- What it is for: a dark, shiny ornament on the front of a toy robot's right shoulder, with three "lights" that only look like lamps.
- Datum: the shoulder's axis where it meets the pod's inner face; x outward, z up, depth forward.
- The pod's front is domed. At mid height it stands 20.6, 21.2 and 20.0 mm forward at x = 5, 9 and 14. At x = 9 it curves back to nothing at z = −22 and 25.
- Two holes of 2.5 mm pass straight back through its 1.6 mm wall, at (10, 12) and (7.8, −2). Behind the first, a boss for the arm's peg makes the hole about 2.8 mm deep.
- Room: x 2 to 18, z −8 to 25, and up to 3 mm proud of the pod.
- Fingernails will pick at its edge.
- A hundred thousand a year, for indoor use.

An ornament that is looked at closely needs gloss and must take knocks, so I mould it in smoked polycarbonate between polished halves.

It is a teardrop about 14 mm wide and 28 mm tall. Its back follows the pod 0.2 mm off the surface, which leaves room for glue. It is 1.3 mm thick, so the edge gives a fingernail little to lift. Three round bumps stand about half a millimetre out at their middles and read as lamps. The top one sits where the lens slopes back. If it faced straight forward like the others, its upper rim would stand about 2 mm off the lens and 3.6 mm off the pod, which breaks the 3 mm limit. So its axis tilts 29° upward, square to the lens, and it stands about 2 mm off the pod.

Two pegs, 2.3 mm at the tip, enter the holes with 0.1 mm a side; their draft leaves 0.06 mm a side at the pod's face. Being 14 mm apart, they place the lens and stop it turning while the glue sets. They reach 3 mm behind the pod's face, right through the wall.

The top ends on a flat 14 mm forward of the axis. The mould feeds the lens there, out of sight.

The part in CadQuery (millimetres):

```python
"""Right pod lens, drawn as the left one and mirrored: in the result outward is -x, forward is -y and up is z."""

import math
import cadquery as cq

DRAFT = 1.0
FINE_DRAFT = 0.8  # ribs, bosses and bores
SHELL_DRAFT = 1.5
SECTION_PITCH = 2.5
PLAY = 0.1  # a side, in seats and plain bearings
OVERLAY, OVERLAY_GAP, OVERLAY_PEG_D = 1.3, 0.2, 2.4
POD_RIM = (0.4, -21, 17.5, 17)  # (x from the inner face, bottom, top, half depth)
POD_ROWS = [[(0, -19, 15.5, 1.5), POD_RIM],
            [POD_RIM, (2, -24.3, 21.5, 19.3), (5, -25, 24, 20.6), (9, -22, 25, 21.2), (14, -15.3, 24.8, 20), (18, -9, 23.2, 17.5), (22, -2.2, 19.2, 13), (24, 2.4, 16, 8.5), (25.2, 8, 12, 2)]]
POD_FULLNESS = 2.4  # 2 is an ellipse and 5 nearly square
POD_LENS = [(8.2, -5.8), [(11.2, -3.6), (14.3, 3), (16.9, 13), (16.4, 19.6), (13.8, 22.5)], (10.2, 23.3), [(6.6, 22.4), (4.1, 19.4), (3.4, 13), (3.9, 3), (5.3, -3.8)]]
POD_BUMPS = [((10, 16), 5.2, 20.2, 29), ((9.6, 9.2), 4.7, 22.6, 0), ((8.8, 0.6), 3.4, 23.3, 0)]  # (x, z), radius, how far forward its crown is, degrees that it tilts upward
POD_LENS_PEGS, POD_LENS_END = [(10, 12), (7.8, -2)], -14


def slope(degrees):
    return math.tan(math.radians(degrees))


def arch(row, lean, side):
    """One half of a section, from the parting over its crown and back, leaning in by the draft; side is 1 for the front and -1 for the back."""
    x, bottom, top, depth = row
    mid, half = (bottom + top) / 2, (top - bottom) / 2
    lean = min(lean * depth, 0.5 * half)
    turns = [math.pi * (1 - math.cos(k * math.pi / 60)) / 4 for k in range(61)]
    rise = [math.sin(t) ** (2 / POD_FULLNESS) for t in turns]
    fine = [((half - lean * r) * max(math.cos(t), 0) ** (2 / POD_FULLNESS), -depth * r) for t, r in zip(turns, rise)]
    bearings = [math.atan2(abs(b[1] - a[1]), a[0] - b[0]) for a, b in zip(fine, fine[1:])] + [0]
    run = [0]
    for k in range(60):
        run.append(run[-1] + math.dist(fine[k], fine[k + 1]) + 0.2 * half * abs(bearings[k + 1] - bearings[k]))
    quarter = [fine[0]]
    for k in range(1, 7):
        s = run[-1] * k / 7
        i = max(n for n in range(60) if run[n] <= s)
        t = (s - run[i]) / (run[i + 1] - run[i])
        quarter.append(tuple(u + (v - u) * t for u, v in zip(fine[i], fine[i + 1])))
    points = [*quarter, (0, -depth), *((-u, v) for u, v in quarter[::-1])]
    pull = 0.9 * math.dist(*quarter[:2])
    ways = [cq.Vector(0, -way * side * depth, -side * lean).normalized() * pull for way in (1, -1)]
    return cq.Edge.makeSpline(
        [cq.Vector(x, side * v, mid + side * u) for u, v in points],
        tangents=ways,
        parameters=[float(k) for k in range(15)],
        scale=False,
    )


def faired(rows, pitch):
    """Rows at even steps, on curves that pass through the given ones and never overshoot them."""
    steps = [math.hypot(b[0] - a[0], max(abs(v - u) for u, v in zip(a[1:], b[1:]))) for a, b in zip(rows, rows[1:])]
    rates = [[(v - u) / h for u, v in zip(a, b)] for a, b, h in zip(rows, rows[1:], steps)]
    slopes = [rates[0], *([2 * p * q / (p + q) if p * q > 0 else 0 for p, q in zip(a, b)] for a, b in zip(rates, rates[1:])), rates[-1]]
    marks = [0]
    for h in steps:
        marks.append(marks[-1] + h)
    count, out = max(round(sum(steps) / pitch), 4), []
    for i in range(count + 1):
        s = i * marks[-1] / count
        k = max(n for n in range(len(steps)) if marks[n] <= s)
        t, h = (s - marks[k]) / steps[k], steps[k]
        out.append([(1 + 2 * t) * (1 - t) ** 2 * a + t * (1 - t) ** 2 * h * p + t * t * (3 - 2 * t) * b + t * t * (t - 1) * h * q for a, b, p, q in zip(rows[k], rows[k + 1], slopes[k], slopes[k + 1])])
    return out


def grown(runs, by):
    """The runs of the surface that lies so far outside the given one."""
    fine = [row for run in runs for row in faired(run, 0.08)]
    first, last, out = fine[0][0] - 0.98 * by, fine[-1][0] + 0.98 * by, []
    for i in range(161):
        x = first + (last - first) * (1 - math.cos(i * math.pi / 160)) / 2
        near = [(row, math.sqrt(by**2 - (row[0] - x) ** 2)) for row in fine if abs(row[0] - x) < by]
        bottom = min(row[1] - rise for row, rise in near)
        top = max(row[2] + rise for row, rise in near)
        depth = max(row[3] + rise for row, rise in near)
        if min(top - bottom, 2 * depth) > 2.5:
            out.append([x, bottom, top, depth])
    hub, rim = runs[0]
    out = [row for row in out if row[0] > rim[0] - by + 0.1]
    return [[(hub[0] - by, *hub[1:]), out[0]], out]


def steepness(rows):
    """How much more a section must lean for the same draft, where the body tapers."""
    near = [(rows[max(k - 1, 0)], rows[min(k + 1, len(rows) - 1)]) for k in range(len(rows))]
    return [min(math.hypot(1, max(abs(b[1] - a[1]), abs(b[2] - a[2])) / (b[0] - a[0])), 4) for a, b in near]


def pod(grow=0.0):
    """The pod's body from its rim outward, both halves."""
    inner, outer = grown(POD_ROWS, grow) if grow else POD_ROWS
    rows = [inner[0], *faired(outer, SECTION_PITCH)]
    leans = [slope(SHELL_DRAFT) * s for s in steepness(rows)]
    sections = [
        cq.Wire.assembleEdges([arch(row, lean, side) for side in (1, -1)])
        for row, lean in zip(rows[1:], leans[1:])
    ]
    return cq.Solid.makeLoft(sections)


def lens_outline(y, grow):
    """The outline of the lens at this y, with its points moved outward by grow."""
    low, right, high, left = POD_LENS
    points = [low, *right, high, *left]
    normals = [cq.Vector(b[1] - a[1], 0, a[0] - b[0]).normalized() for a, b in zip(points, points[1:] + points[:1])]
    moved = [cq.Vector(p[0], y, p[1]) + (n + m) * (grow / (1 + n.dot(m))) for p, n, m in zip(points, normals[-1:] + normals, normals)]
    k = len(right) + 1
    return cq.Wire.assembleEdges([cq.Edge.makeSpline(moved[: k + 1]), cq.Edge.makeSpline(moved[k:] + moved[:1])])


def bump(at, r, y, tilt):
    x, z = at
    return (
        cq.Workplane("XY", origin=(x, 0, z))
        .moveTo(0, 5 - y)
        .lineTo(r, 5 - y)
        .lineTo(r - 0.3, 1.5 - y)
        .spline([(0.55 * r, 0.45 - y), (0, -y)], includeCurrent=True)
        .close()
        .revolve(360, (0, 0), (0, 1))
        .rotate((x, -y, z), (x + 1, -y, z), -tilt)
    )


def overlay_peg(at, surface):
    """A peg behind an overlay; it reaches through the wall under it."""
    x, z = at
    line = cq.Edge.makeLine(cq.Vector(x, -60, z), cq.Vector(x, 0, z))
    y = min(v.Y for v in line.intersect(surface).Vertices())
    start, end, r = y + 3, y - 0.85, (OVERLAY_PEG_D - PLAY) / 2
    tip = r + (start - end) * slope(FINE_DRAFT)
    return (
        cq.Workplane("XY", origin=(x, 0, z))
        .polyline([(0, start), (r - 0.3, start), (r, start - 0.3), (tip, end), (0, end)])
        .close()
        .revolve(360, (0, 0), (0, 1))
    )


# A teardrop with three round bumps.
teardrop = cq.Solid.makeLoft(
    [lens_outline(POD_LENS_END, 0.1), lens_outline(-30, 0.1 - (30 + POD_LENS_END) * slope(DRAFT))], True
)
lens = cq.Workplane(obj=teardrop).intersect(cq.Workplane(obj=pod(OVERLAY + OVERLAY_GAP)))
for at, r, y, tilt in POD_BUMPS:
    lens = lens.union(bump(at, r, y, tilt))
lens = lens.cut(cq.Workplane(obj=pod(OVERLAY_GAP)))

wall = pod()
for at in POD_LENS_PEGS:
    lens = lens.union(overlay_peg(at, wall))

result = lens.mirror("YZ")
```
